A crop-spraying drone stands on two runners, 12,000 a year, each joining a front and a rear leg. From the runner's middle, the legs' clamps centre on ±67 mm; each is 36 mm long, bored 19.05 mm, and has an M3 screw crossing it 20° from level. A foam shoe is pushed on each end and touches the ground, closing 5 mm beyond the runner. The footprint must be at least 470 mm long, front to back. In a hard landing each shoe passes up 180 N, at worst at its very tip. Wet ground, stones and spray chemicals are normal.

The clamps call for 19.05 mm, which is stock 3/4 inch tube, so nothing but sawing, two cross holes and anodising is needed. I cut it to 520 mm; with the shoes the footprint is 530 mm. The worst load is 180 N at the shoe's tip, 180 mm beyond the clamp's edge: 32.4 N m. A 1.5 mm wall gives 3,200 mm⁴, so the stress is 32,400 x 9.5 / 3,200 = 96 MPa, below half the yield of 6061-T6. The 3.4 mm holes lie 67 mm either side of the middle. They run 20° from level, near the neutral axis for an upward load, and inside the clamps, so they hardly weaken the tube. The screws through them keep the runner from sliding or turning if a clamp loosens.

The part in FreeCAD (millimetres):

```python
"""Skid, along z from one end at z = 0, so its middle is at z = 260. The holes run along x, which lies 20° from level on the drone."""

import FreeCAD as App
import Part
from FreeCAD import Vector

M3_CLEAR = 3.4
LEG_Y = 67
LEG_D, LEG_WALL = 19.05, 1.5
SKID_L = 520
X = Vector(1, 0, 0)


def peg(at, way, d, length):
    """A round boss, or the pin that forms a hole."""
    return Part.makeCylinder(d / 2, length, at, way)


def plain_tube(length):
    outer = Part.makeCylinder(LEG_D / 2, length)
    return outer.cut(Part.makeCylinder(LEG_D / 2 - LEG_WALL, length))


skid = plain_tube(SKID_L)
skid = skid.cut([peg(Vector(-LEG_D, 0, SKID_L / 2 + y), X, M3_CLEAR, 2 * LEG_D) for y in (-LEG_Y, LEG_Y)])

result = skid
Part.show(result)
```
